Needed: 120 a year of a cross member that carries one end of a vacuum pump in the bottom of a cabinet. The pump stands on rubber buffers.

Datum: middle of the length, top face.
- The ends meet steel side rails, 740 mm apart inside, 40 mm high, with tops level with this part's top. Nothing may hang below the rails.
- A 2 mm floor and a 1.5 mm drip tray lie on top.
- Two M8 buffer studs come down through them at ±104 mm. The studs are 23 mm long below the buffer and take lock nuts 9.2 mm high from underneath.
- Static load is 450 N, shared by both studs; allow double when the cabinet is rolled over a sill.
- The frame is welded and powder coated.

A closed tube would hide the nuts, so this is an open channel, 50 x 25 x 5 in S235, laid with its web up and its flanges down. It is sawn to 740 mm and welded between the rails.

Each stud passes tray, floor and web, 8.5 mm together, and its end lies 19.5 mm below the top face. The 25 mm flanges reach past it, so nothing catches on the threads, and a socket gets in from below.

Doubled, the load is 450 N at each stud, 266 mm from the end: 120 Nm. Through a 9 mm hole the section modulus is about 1.4 cm³, so the stress is 85 MPa. That leaves a margin of more than two to yield. The two holes are the only machining, drilled in a jig.

CAD program (CadQuery, mm):

```python
"""Pump bearer, drawn upside down: its top face lies on z = 0 and its flanges point to +Z."""

import cadquery as cq

CLEAR = {3: 3.4, 4: 4.5, 5: 5.5, 6: 6.6, 8: 9, 12: 13}
WIDTH = 870
TUBE = 40
SILL_W = 25
CHANNEL_W, CHANNEL_H, CHANNEL_T = 50, 25, 5
POST_X = WIDTH / 2 - SILL_W - TUBE / 2
CROSS_L = 2 * POST_X - TUBE
PUMP_FEET_W = 208

bearer = (
    cq.Workplane("XY")
    .box(CROSS_L, CHANNEL_W, CHANNEL_H, centered=(True, True, False))
    .faces(">Z")
    .workplane(origin=(0, 0, 0))
    .rect(CROSS_L, CHANNEL_W - 2 * CHANNEL_T)
    .cutBlind(CHANNEL_T - CHANNEL_H)
    .faces("<Z")
    .workplane(origin=(0, 0, 0))
    .rarray(PUMP_FEET_W, 1, 2, 1)
    .hole(CLEAR[8])
)

result = bearer
```
